The stacker's two legs reach back beside the pallets. This part is the inner wall of a leg, and it also braces the mast's cross tubes. Sizes run rearward from the body's rear wall, and up from the floor.

- Load wheel: 230 diameter, on a fixed 40 mm pin at 710 back, 115 up. The leg carries 15 kN, half of it through this wall.
- Cross tubes meet the wall at 0–50 back, 180–300 and 900–1,020 up. The upper pulls rearward with 9.5 kN on this side; the lower pushes forward equally.
- Floor plate edge: 0–300 back, 35–43 up.
- A guard behind the wheel ends at 853 back. A sensor lead needs 70 clear beyond it, before the 5 mm end wall, which is part of a folded strip that also covers the leg's top.

Pallets pass 20 from the inner face, so nothing may stand out there. Indoor use; 60 a year.

One flat plate can be both leg wall and mast brace, so I cut it in a single piece from 8 mm S355 and weld it in. Nothing projects toward the pallets.

The leg part is 245 high. Where it meets the brace, 330 ahead of the axle, bending is 7,500 × 330 / (8 × 245² / 6) = 31 MPa. The pin bears on its hole with 7,500 / (40 × 8) = 23 MPa. The hole is 40.3, so the pin slides through after painting.

The brace rises to 1,028, just over the upper cross tube, and slopes down to the leg at 380 back. It carries the tubes' opposed forces as a gusset. A triangular window with 25 mm corners removes metal from its middle and leaves a frame along the edges.

The leg ends at 940. Inside the end wall that leaves 82 for the lead. The upper corners are rounded to follow a folded cover strip.

The part in CadQuery (millimetres):

```python
"""Leg plate: y runs rearward from the vehicle's nose, with the body's rear wall at y = 1210, and z up from the floor."""

import cadquery as cq

CLEAR = 35
SIDE_T = 8
BULK_T = 5
BULK_R = 6
BODY_END = 1210
LEG_TOP = 280
LEG_END = 2150
GUSSET = [(1268, 1028), (1590, LEG_TOP)]
LOAD_Y = 1920
LOAD_D = 230
PIN_D = 40


def corner(y, z):
    return cq.selectors.NearestToPointSelector((SIDE_T / 2, y, z))


# The leg's upper edge, from its tip up the gusset.
leg_line = [(LEG_END, CLEAR), (LEG_END, LEG_TOP), GUSSET[1], GUSSET[0]]

plate = (
    cq.Workplane("YZ")
    .polyline([(BODY_END, CLEAR), *leg_line, (BODY_END, GUSSET[0][1])])
    .close()
    .extrude(SIDE_T)
    .edges(corner(LEG_END, LEG_TOP) + corner(*GUSSET[0]))
    .fillet(BULK_T + BULK_R)
    .edges(corner(*GUSSET[1]))
    .fillet(BULK_R)
)

window = (
    cq.Workplane("YZ")
    .polyline([(1290, 340), (1470, 340), (1290, 760)])
    .close()
    .extrude(SIDE_T)
    .edges("|X")
    .fillet(25)
)

pin_hole = (
    cq.Workplane("YZ")
    .moveTo(LOAD_Y, LOAD_D / 2)
    .circle((PIN_D + 0.3) / 2)
    .extrude(SIDE_T)
)

result = plate.cut(window).cut(pin_hole)
```
